A palletising robot stands on a steel column, and this part spreads the column's load onto a concrete floor.

- Floor anchors: eight M24, at the corners and mid-sides of an 800 mm square centred on the column.
- Column: an eight-sided tube, 660 by 570 mm outside with an 8 mm wall. Its corners are cut off 135 mm along each side. It stands centred on the part's upper face.
- Floor bay: 1,000 by 1,000 mm.
- Loads: 1,650 kg of weight, 18 kN m of overturning moment from any direction, and 22 kN m of twist about the upright axis, when the arm runs into its end stop.
- Surroundings: indoors, dry, with abrasive dust.
- Quantity: 3,000 a year.

The anchors lie outside the column, so the part works as a plate bent between the column's skin and the bolts. I cut it from 25 mm S235 plate by laser. The steel welds well to the column, and one cut gives the outline and all the holes.

The plate is 900 mm square with 30 mm corner radii. That leaves 50 mm from the outer anchors to the edge and stays inside the bay. The anchor holes are 26 mm.

A corner anchor lies farthest out, 226 mm from the column's cut corner. If one such anchor took the whole moment, it would pull about 18,000 / 1.1 = 16 kN. Over a strip 450 mm wide that gives 16,000 × 226 / 47,000 = 77 MPa, a third of yield. A mid-side anchor is the worst place, though it lies at most 115 mm from the column's skin. Alone it would pull 18,000 / 0.8 = 22.5 kN, and over a strip 230 mm wide that gives 22,500 × 115 / 24,000 = 108 MPa, just under half of yield.

A 200 mm hole in the middle opens the column downward. The part is painted together with the column.

The part in build123d (millimetres):

```python
"""Pedestal foot."""

import math
from collections import namedtuple
from types import SimpleNamespace as Sizes
from build123d import *

WAYS = {"+X": Vector(1, 0, 0), "-X": Vector(-1, 0, 0), "+Y": Vector(0, 1, 0), "-Y": Vector(0, -1, 0), "+Z": Vector(0, 0, 1), "-Z": Vector(0, 0, -1)}
PITCH = {3: 0.5, 4: 0.7, 5: 0.8, 6: 1, 8: 1.25, 10: 1.5, 12: 1.75, 16: 2, 20: 2.5, 24: 1.5}  # thread pitches, ISO 261: coarse, but a fine one for M24; this part has no threads
Holes = namedtuple("Holes", "way points d depth kind core seat", defaults=("drill", 0, None))


def spot(axis, level, u, v):
    """The point at a level along an axis; u and v are the other two coordinates, in x, y, z order."""
    return Vector({"X": (level, u, v), "Y": (u, level, v), "Z": (u, v, level)}[axis[-1]])


def polar(r, angle, centre=(0, 0)):
    return centre[0] + r * math.cos(math.radians(angle)), centre[1] + r * math.sin(math.radians(angle))


def circle(r, count, first=0, centre=(0, 0)):
    return [polar(r, first + 360 * k / count, centre) for k in range(count)]


def corners(u, v, centre=(0, 0)):
    return [(centre[0] + i * u, centre[1] + k * v) for i, k in ((1, 1), (-1, 1), (-1, -1), (1, -1))]


def oblong(u0, u1, v0, v1, radius=0):
    return [(u0, v0, radius), (u1, v0, radius), (u1, v1, radius), (u0, v1, radius)]


def drilled(way, level, points, d, depth, seat=None):
    """Holes that open toward way; seat is a counterbore (diameter, depth)."""
    return Holes(way, [spot(way, level, *p) for p in points], d, depth, "drill", 0, seat)


PEDESTAL = Sizes(height=600, plate=25, foot=900, top=(720, 630), column=(660, 570), chamfer=135, wall=8, bend=16, duct=200)
ANCHORS = corners(400, 400) + circle(400, 4)
CUT = Mode.SUBTRACT


def rim(points, place):
    """A closed wire through corners (u, v) or (u, v, radius); place turns u and v into a point."""
    at, runs = [place(*p[:2]) for p in points], []
    for k, p in enumerate(points):
        here, radius = at[k], p[2] if len(p) > 2 else 0
        if not radius:
            runs.append([here])
            continue
        back, on = (at[k - 1] - here).normalized(), (at[(k + 1) % len(at)] - here).normalized()
        half = math.radians(back.get_angle(on)) / 2
        leg, crown = radius / math.tan(half), radius / math.sin(half) - radius
        runs.append([here + back * leg, here + (back + on).normalized() * crown, here + on * leg])
    edges = []
    for run, after in zip(runs, runs[1:] + runs[:1]):
        if len(run) == 3:
            edges.append(Edge.make_three_point_arc(*run))
        if (after[0] - run[-1]).length > 1e-6:
            edges.append(Edge.make_line(run[-1], after[0]))
    return Wire(edges)


def sketch(axis, level, outline):
    return Face(rim(outline, lambda u, v: spot(axis, level, u, v)))


def pad(axis, outline, start, end, draft=0, edge=0, mode=Mode.ADD):
    """Extrudes an outline along an axis. It narrows by draft; edge rounds its far rim, or (near, far) both."""
    way = WAYS["+" + axis] * math.copysign(1, end - start)
    face = sketch(axis, start, outline)
    if face.normal_at().dot(way) < 0:
        face = sketch(axis, start, outline[::-1])
    if not edge:
        return extrude(face, abs(end - start), taper=draft, mode=mode)
    body = extrude(face, abs(end - start), taper=draft, mode=Mode.PRIVATE).solid()
    for k, radius in zip((0, -1), edge if isinstance(edge, tuple) else (0, edge)):
        if radius:
            body = body.fillet(radius, body.faces().sort_by(Axis((0, 0, 0), way))[k].edges())
    return add(body, mode=mode)


def facing(way, point=(0, 0, 0), x=None):
    """The place at a point whose z points along way."""
    return Location(Plane(origin=point, x_dir=WAYS[x or ("+Y" if way[-1] == "X" else "+X")], z_dir=WAYS[way]))


def drill(*groups):
    tools = []
    for h in groups:
        steps = [(h.seat[0] / 2, h.seat[1])] if h.seat else []
        steps.append((h.d / 2, h.depth))
        if h.core > h.depth:
            steps.append(((h.d - PITCH[h.d]) / 2, h.core))
        profile = [(0, 0)]
        for r, depth in steps:
            profile += [(r, profile[-1][1]), (r, -depth)]
        tool = Solid.revolve(sketch("Y", 0, profile + [(0, profile[-1][1])]), 360, Axis.Z)
        tools += [tool.moved(facing(h.way, p)) for p in h.points]
    add(tools, mode=CUT)


def shifted(points, by):
    return [(p[0] + by[0], p[1] + by[1], *p[2:]) for p in points]


def centred(u, v, radius=0, at=(0, 0)):
    return shifted(oblong(-u / 2, u / 2, -v / 2, v / 2, radius), at)


with BuildPart() as part:
    pad("Z", centred(PEDESTAL.foot, PEDESTAL.foot, 30), 0, PEDESTAL.plate)
    drill(drilled("-Z", 0, ANCHORS, 26, PEDESTAL.plate), drilled("-Z", 0, [(0, 0)], PEDESTAL.duct, PEDESTAL.plate))

result = part.part
```
